- Carries a photometer's lamp, spectrometer, two circuit boards and rear sockets, so they can be wired and tested before they enter the housing.
- Datum: x from the housing's centre plane, y forward from its rear, z up from the bench.
- Housing: four pads at z = 8, at (-10, 28), (48, 28), (-18, 132) and (18, 132), with screws from below. The floor around them lies 2.5 mm lower.
- M3 threads underneath: spectrometer, 81 x 55 mm apart round (19, 65); lamp, at (33, 105) and (63, 135).
- Boards stand upright near x = -30, with holes 91 x 54 and 76 x 48 mm apart. The first carries USB and Ethernet sockets.
- The rear wall is 2.5 mm thick. Its outer face leans back 2° from y = 0.5 at z = 3. Its window is 17.5 x 95.5 mm, centred at x = -16, with its lower end at z = 11. Behind it also sit a rocker switch (cut-out 13.5 x 8.5) and an M8 supply socket, pushed with 12 N.
- Steel blocks begin at y = 142.
- 3,000 a year, indoors.

All that is wired and tested together should hang on one piece, so I fold a floor, a side wall and a port panel from one sheet with two bends. Laser cutting and a press brake need no tooling of their own at 3,000 a year.

The boards use both faces of the side wall, which leaves the floor to spectrometer and lamp. The port panel is folded from that same wall. Board sockets and panel openings are then located by one bend, and 0.4 mm of play round each socket is enough.

The panel's bend line leans 2° with the housing. An upright one would gape by 96 x tan 2° = 3.4 mm over its length.

Spectrometer and lamp are screwed from below, with low heads in the 2.5 mm under the floor. Pressed-in nuts take the housing's screws. Their 0.9 mm shanks stay within the 1.5 mm sheet, so the floor lies flat on its pads. The floor ends at y = 141, just behind the steel blocks.

Galvanised sheet needs no painting indoors.

The model, in CadQuery:

```python
"""Chassis. Here z = 0 is the floor's underside, 8 mm above the bench; x and y are the housing's."""

import math
import cadquery as cq

WALL = 2.5
FOOT_H = 3
LEAN = 2
SPINE_Y = 0.5
PORT_X = -16
USB_Y, SERVICE_Y, LAN_Y, JACK_Y, ROCKER_Y = 95, 78.5, 62, 31.5, 16
SHEET = 1.5
CHASSIS_Z, BEND_R, SIDE_X, FLOOR_REAR, FLOOR_FRONT, FLOOR_X = 8, 1.5, -30, 23, 141, 70
CHASSIS_TOP = CHASSIS_Z + SHEET
CHASSIS_SCREWS = [(-10, 28), (48, 28), (-18, 132), (18, 132)]
STANDOFF_L = 6
BOARD_T = 1.6
BOARD_AT = (4.5, 46)
BOARD_HOLES = [(x, y) for x in (29, 120) for y in (5, 59)]
COMPUTER_AT, COMPUTER_HOLES = (73, 58), [(x, y) for x in (-38, 38) for y in (-24, 24)]
LAMP_AT = (48, 120)
LAMP_SCREWS = [(-15, -15), (15, 15)]
BOX_AT = (19, 65)
BOX_SCREWS = [(x, y) for x in (-40.5, 40.5) for y in (-27.5, 27.5)]
SOCKETS, SOCKET_PLAY = {USB_Y: (13.3, 15.6), SERVICE_Y: (12.1, 11), LAN_Y: (16, 13.5)}, 0.4  # place on the panel: width, height
LIPS = {USB_Y: 0.6}  # the flare round a socket's mouth, which passes through the panel


def chassis_folds():
    """Port panel and side wall: the frame where each bend starts, its ends, and the frame of its flange."""
    over = cq.Location((0, BEND_R + SHEET, BEND_R + SHEET), (1, 0, 0), 90)
    side = cq.Location((SIDE_X + BEND_R, 0, 0), (0, 0, 1), 90)
    leaning = side * over * cq.Location((SPINE_Y, FOOT_H - CHASSIS_TOP - BEND_R, 0), (0, 0, 1), LEAN)
    panel = leaning * cq.Location((WALL + SHEET + BEND_R, 0, 0), (0, 0, 1), 90)
    return [(panel, 12, 108, panel * over), (side, FLOOR_REAR, FLOOR_FRONT, side * over)], leaning


def around(centre, points):
    """Points given from a centre."""
    return [(centre[0] + x, centre[1] + y) for x, y in points]


folds, leaning = chassis_folds()
panel, side = (fold[3] for fold in folds)
edge, across = WALL + SHEET + BEND_R, PORT_X - SIDE_X - BEND_R


def leaned(x, y):
    """A point of the leaning frame, on the side wall."""
    return (side.inverse * leaning * cq.Location((x, y, 0))).toTuple()[0][:2]


# floor
sheet = (
    cq.Workplane("XY", origin=(SIDE_X + BEND_R, FLOOR_REAR, 0))
    .box(FLOOR_X - SIDE_X - BEND_R, FLOOR_FRONT - FLOOR_REAR, SHEET, centered=False)
    .edges("|Z and >X")
    .fillet(6)
)
screws = around(BOX_AT, BOX_SCREWS) + around(LAMP_AT, LAMP_SCREWS)
sheet = sheet.cut(cq.Workplane("XY").pushPoints(screws).circle(1.7).extrude(SHEET))
sheet = sheet.cut(cq.Workplane("XY").pushPoints(CHASSIS_SCREWS).circle(2.1).extrude(SHEET))

# side wall
holes = around(BOARD_AT, BOARD_HOLES) + around(COMPUTER_AT, COMPUTER_HOLES)
side_wall = (
    cq.Workplane(cq.Plane(side))
    .polyline([
        (FLOOR_REAR, 0), (FLOOR_FRONT, 0), (FLOOR_FRONT, 12), leaned(134, 80), leaned(134, 111), leaned(20, 111), leaned(16, 108),
        leaned(edge, 108), leaned(edge, 12), leaned(FLOOR_REAR - 3, 12),
    ])
    .close()
    .pushPoints([leaned(x, y) for x, y in holes])
    .circle(2.1)
    .extrude(SHEET)
)

# port panel
port_panel = (
    cq.Workplane(cq.Plane(panel))
    .polyline([(12, 0), (108, 0), (108, 26), (5.5, 26), (5.5, 2), (12, 2)])
    .close()
)
for y, (wide, high) in SOCKETS.items():
    room = 2 * (SOCKET_PLAY + LIPS.get(y, 0))
    port_panel = port_panel.moveTo(y, STANDOFF_L + BOARD_T - SHEET - BEND_R + high / 2).rect(wide + room, high + room)
port_panel = (
    port_panel
    .moveTo(ROCKER_Y, across).rect(13.5, 8.5)
    .moveTo(JACK_Y, across).circle(4.1)
    .extrude(SHEET)
)

sheet = sheet.union(side_wall).union(port_panel)

# bends
outer, half = BEND_R + SHEET, math.sqrt(0.5)
for start, x0, x1, _ in folds:
    bend = (
        cq.Workplane(cq.Plane(start * cq.Location(cq.Plane.named("YZ", (x0, 0, 0)))))
        .moveTo(0, 0)
        .threePointArc((outer * half, outer - outer * half), (outer, outer))
        .lineTo(BEND_R, outer)
        .threePointArc((BEND_R * half, outer - BEND_R * half), (0, SHEET))
        .close()
        .extrude(x1 - x0)
    )
    sheet = sheet.union(bend)

result = sheet
```
